A toy robot's left forearm is a shell in two halves that closes round the elbow and the wrist; this is the half toward the body, 100,000 a year. With the elbow's centre as origin, x outward and z up the arm, it meets the outer half at x 0, where a 4.5 mm boss with a pilot for a 2.3 x 8 mm tapping screw, 4.4 mm across its head, stands 0.8 mm proud at z -12.5; an arm link with a 6 mm bore, a knuckle of 5.8 mm radius and 9 mm width, and flanks that narrow from ±4.6 mm at the elbow to ±3 mm at 10.7 mm above it; and a hand whose 5.8 mm peg has a 9.4 mm head from z -18.95 upward and an 8 mm collar at z -22.5. Friction rings of 1.5 mm cord go between link and shell and under the peg's head, each squeezed to 1.15 mm; the elbow must stop when straight and at 90 degrees, with 30 N at the hand, 32 mm away.

Everything this half holds drops in sideways before the halves close, so it is moulded in ABS along x, with the elbow's stub and the screw's hole in that direction and a 1.4 mm wall. The wrist's half bore lies open at the seam.

A stub 5.8 mm thick enters the link. It is cored from the seam side, which leaves 1.4 mm of skin over its middle. The ring's seat round its root and the stop's block beside it are not cored: they are about 3 mm through to the outer face, twice the wall, so the skin will sink a little there. That face is toward the body, and a fine texture in the mould hides the mark. The face round its root stands at x -5.65, which leaves the elbow's ring its 1.15 mm.

The link's slot has edges that match the link's flanks at both ends of travel. It lands on them flat, and a block behind the rear edge backs the straight stop.

At the wrist, a wall from z -22.5 to -20.1 sits between the hand's collar and the ring under the peg's head, so the ring draws the collar flat. A half-round land gives the collar its full seat.

The outer half's boss enters this half by 0.8 mm and locates it. The screw comes from the side toward the body, where it is least seen, with its head sunk.

CAD program (build123d, mm):

```python
"""Left forearm inner."""

import math
from functools import cache
from build123d import *

OUTER, INNER = 1, -1
SHELL_SLOPE = math.tan(math.radians(1.2))  # draft of the shells
RIB_SLOPE = math.tan(math.radians(0.7))  # draft of ribs and bosses
PIN_SLOPE = math.tan(math.radians(0.55))  # draft of core pins
LEAD_IN = 0.3
GAP = 0.1  # between pieces that lie in one another
PLAY = 0.2  # between a moulded pin and the eye that turns on it
GLAND = 1.15
PILOT, CLEAR, RECESS_D, BOSS_D, TUBE_D, SEAT = 1.85, 2.5, 4.7, 4.6, 7.0, 1.4
LINK_T = 6
LINK_W = 9
LINK_R = 11.3
HINGE_D = 6
UPPER_ARM = 23.5
KNUCKLE_R = 5.8
LINK_FLANK = ((LINK_T / 2, -LINK_R - 1.5), (KNUCKLE_R - 1.2, -UPPER_ARM))  # the link widens to its knuckle
FOREARM_SIDE = ((4.4, 6.6), (8.2, 2.6), (10.1, -10), (8.6, -22.5))  # half height, and place along the arm
FOREARM_HALF, FOREARM_EDGE, ARM_WALL, FOREARM_SCREW = 8.7, 4, 1.4, -12.5
WRIST_Z = FOREARM_SIDE[-1][1]
SHIELD_LENGTH, SHIELD_H, SHIELD_Z, SHIELD_X, SHIELD_TILT = 21, 13.6, -17.8, 10.2, 7
WRIST_D, WRIST_HEAD_D, WRIST_WALL = 8, 9.4, 2.4
LET_IN = 0.8  # the screw boss of one arm shell enters the other so far


def spot(axis, station, a, b):
    """A point at a station on an axis, with its two other coordinates in their usual order."""
    return Vector({"x": (station, a, b), "y": (a, station, b), "z": (a, b, station)}[axis])


def post(axis, at, d, small, large, slope=RIB_SLOPE):
    """A boss or core pin: d across at the station small, and widening by its draft toward large."""
    start, way = spot(axis, small, *at), spot(axis, large - small, 0, 0)
    if not slope:
        return Solid.make_cylinder(d / 2, way.length, Plane(start, z_dir=way))
    return Solid.make_cone(d / 2, d / 2 + slope * way.length, way.length, Plane(start, z_dir=way))


def hole(axis, at, d, start, end):
    return post(axis, at, d, start, end, 0)


def pilot(axis, at, d, mouth, floor):
    """A cored hole with draft, d across where a screw grips it, just inside its mouth."""
    way = math.copysign(1, mouth - floor)
    return post(axis, at, d - 2 * PIN_SLOPE * (abs(mouth - floor) - 2), floor, mouth + way, PIN_SLOPE)


def peg(axis, at, d, root, tip, slope=0):
    """A pin with a lead-in at its tip, where it is d across."""
    pin = post(axis, at, d, tip, root, slope)
    return pin.chamfer(LEAD_IN, None, pin.faces().sort_by(Axis((0, 0, 0), spot(axis, tip - root, 0, 0)))[-1].edges())


def rib(axis, across, high, small, large, slope=RIB_SLOPE):
    """A rib or window of a square section, widening by its draft from the station small toward large."""
    (a0, a1), (b0, b1), grow = sorted(across), sorted(high), slope * abs(large - small)
    ends = [Wire.make_polygon([spot(axis, s, a, b) for a, b in ((a0 - g, b0 - g), (a1 + g, b0 - g), (a1 + g, b1 + g), (a0 - g, b1 + g))]) for s, g in ((small, 0), (large, grow))]
    planes = [Face(Wire.make_polygon([p.center() for p in (a, b, d, c)])) for (a, b), (c, d) in zip(*[list(zip(v, v[1:] + v[:1])) for v in (list(w.vertices()) for w in ends)])]
    return Solid(Shell([*planes, *map(Face, ends)])).fix()


def block(x, y, z):
    (x0, x1), (y0, y1), (z0, z1) = sorted(x), sorted(y), sorted(z)
    return Solid.make_box(x1 - x0, y1 - y0, z1 - z0, Plane((x0, y0, z0)))


def prism(axis, start, end, *runs, lean=(0, 0)):
    """An outline drawn along an axis, leaning for draft. Its runs are joined by lines; a run of three points or more is a curve."""
    runs = [[spot(axis, start, *p) for p in run] for run in runs]
    edges = [Edge.make_spline(run) if len(run) > 2 else Edge.make_line(*run) for run in runs if len(run) > 1]
    edges += [Edge.make_line(a[-1], b[0]) for a, b in zip(runs, runs[1:] + runs[:1])]
    return Solid.extrude(Face(Wire(edges)), spot(axis, end - start, *[k * abs(end - start) for k in lean]))


def corners(*points):
    return [[p] for p in points]


def turned(axis, profile, arc=360):
    """A profile of (radius, station) turned about x, y or z, starting from the plane y = 0 (for y itself, z = 0)."""
    lay = {"x": lambda r, s: (s, 0, r), "y": lambda r, s: (r, s, 0), "z": lambda r, s: (r, 0, s)}[axis]
    return Solid.revolve(Face(Wire.make_polygon([lay(r, s) for r, s in profile])), arc, Axis((0, 0, 0), spot(axis, 1, 0, 0)))


def forearm_body(side, inset=0.0, past=0.0):
    """Half a forearm, about the elbow. The outer half's wrist leans forward to carry the shield."""
    points = [*FOREARM_SIDE[:-1], (FOREARM_SIDE[-1][0] - 0.7 * (side == OUTER), WRIST_Z - 6 * (side == OUTER))]
    with BuildPart(mode=Mode.PRIVATE) as body:
        with BuildSketch(Plane((-side * past, 0, 0), (0, side, 0), (side, 0, 0))) as outline:
            Polygon(*points, *[(-y, z) for y, z in reversed(points)], align=None)
            fillet(outline.vertices(), 5)
            if inset:
                offset(amount=-inset)
        extrude(amount=FOREARM_HALF - inset + past, dir=(side, 0, 0), taper=1.5)
        fillet(body.faces().sort_by(Axis.X)[-1 if side == OUTER else 0].edges(), FOREARM_EDGE - inset)
        if side == OUTER:
            add(shield(inset))
            add(beyond_wrist(inset), mode=Mode.SUBTRACT)
    return body.part


def shield_place():
    return Pos(SHIELD_X, 0, SHIELD_Z) * Rot(0, -SHIELD_TILT, 0)


def shield(inset=0.0):
    with BuildPart(mode=Mode.PRIVATE) as plate:
        with BuildSketch(Plane.YZ.offset(-inset)) as outline:
            SlotOverall(SHIELD_LENGTH - 2 * inset, SHIELD_H - 2 * inset, rotation=90)
        extrude(amount=5 - inset, dir=(-1, 0, 0), taper=-SHIELD_TILT - 3)
        if not inset:
            fillet(plate.faces().sort_by(Axis.X)[-1].edges(), 1.1)
    return shield_place() * plate.part


def beyond_wrist(inset=0.0):
    """All that lies ahead of the wrist: up to the shield's underside, or for the room, right through."""
    lean = SHELL_SLOPE if inset else -2 * SHELL_SLOPE
    ahead = prism("y", -15, 15, *corners((-3, WRIST_Z + inset - 3 * lean), (17, WRIST_Z + inset + 17 * lean), (17, -40), (-3, -40)))
    return ahead if inset else ahead - shield_place() * block((-ARM_WALL - 0.3, 10), (-20, 20), (-30, 20))


def forearm_notches(side):
    """The elbow's slot, whose ends meet the link's flanks when it is straight and when it is bent, and the wrist's bore with a flat face at each end."""
    (top, far), (root, _) = LINK_FLANK
    rate = (root - top) / (UPPER_ARM + far)
    ends = [(-15, 15 * rate - root), (0, -root), (root, 0), (root - 15 * rate, 15), (-15, 15)]
    slot = prism("x", -side * 2, side * (LINK_W / 2 + GAP), *corners(*ends))
    faces = [hole("z", (0, 0), WRIST_D + 2 * PLAY, WRIST_Z, WRIST_Z - 1), hole("z", (0, 0), WRIST_HEAD_D + 2 * PLAY, WRIST_Z + WRIST_WALL, WRIST_Z + WRIST_WALL + 1)]
    return [slot, hole("z", (0, 0), HINGE_D, WRIST_Z - 20, WRIST_Z + 3), *faces]


def forearm_half(side):
    screw, face = (0, FOREARM_SCREW), LINK_W / 2 + GLAND * (side == INNER)
    with BuildPart() as room:
        add(forearm_body(side, ARM_WALL, 1))
        add(post("x", (0, 0), HINGE_D + 2.6, side * (face + GAP), side * 12), mode=Mode.SUBTRACT)
        add(post("x", screw, BOSS_D if side == OUTER else TUBE_D, 0, side * 14), mode=Mode.SUBTRACT)
        add(rib("x", (-12, 12), (FOREARM_SCREW - 0.5, FOREARM_SCREW + 0.5), side * 1.2, side * 14), mode=Mode.SUBTRACT)  # ties the boss to both walls
        add(rib("x", (-12, 12), (WRIST_Z - 1, WRIST_Z + WRIST_WALL), -side * 2, side * 14), mode=Mode.SUBTRACT)
        knuckle = post("x", (0, 0), 2 * (KNUCKLE_R + PLAY), side * (face + GAP), -side * 3)
        add(rib("x", (2, 12), (1.5, 7), -side * 2, side * 14) - knuckle, mode=Mode.SUBTRACT)  # backs the stop of the straight arm
    with BuildPart() as shell:
        add(forearm_body(side))
        if side == INNER:  # a land for the hand's collar, level with the outer half's face
            add(turned("z", [(0, WRIST_Z), (WRIST_D / 2 + GAP, WRIST_Z), (WRIST_D / 2 + GAP, WRIST_Z + 1), (0, WRIST_Z + 1)], 180).rotate(Axis.Z, 90))
        add(room.part, mode=Mode.SUBTRACT)
        add(forearm_notches(side), mode=Mode.SUBTRACT)
        add([peg("x", (0, 0), HINGE_D - PLAY, side * (face + 1), side * 1.3), hole("x", (0, 0), HINGE_D + 2.4, side * face, side * (face + 1))])
        add(post("x", (0, 0), HINGE_D - 2.4, side * (FOREARM_HALF - ARM_WALL), -side), mode=Mode.SUBTRACT)
        if side == OUTER:
            add(peg("x", screw, BOSS_D - GAP, 1, -LET_IN))
            add(pilot("x", screw, PILOT, -LET_IN, 7.6), mode=Mode.SUBTRACT)
        else:
            add([hole("x", screw, BOSS_D + GAP / 2, 1, -LET_IN), hole("x", screw, CLEAR, 1, -4), post("x", screw, RECESS_D, -LET_IN - SEAT, -12)], mode=Mode.SUBTRACT)
    return shell.part


@cache
def make_left_forearm_inner():
    return forearm_half(INNER)


result = make_left_forearm_inner()
```
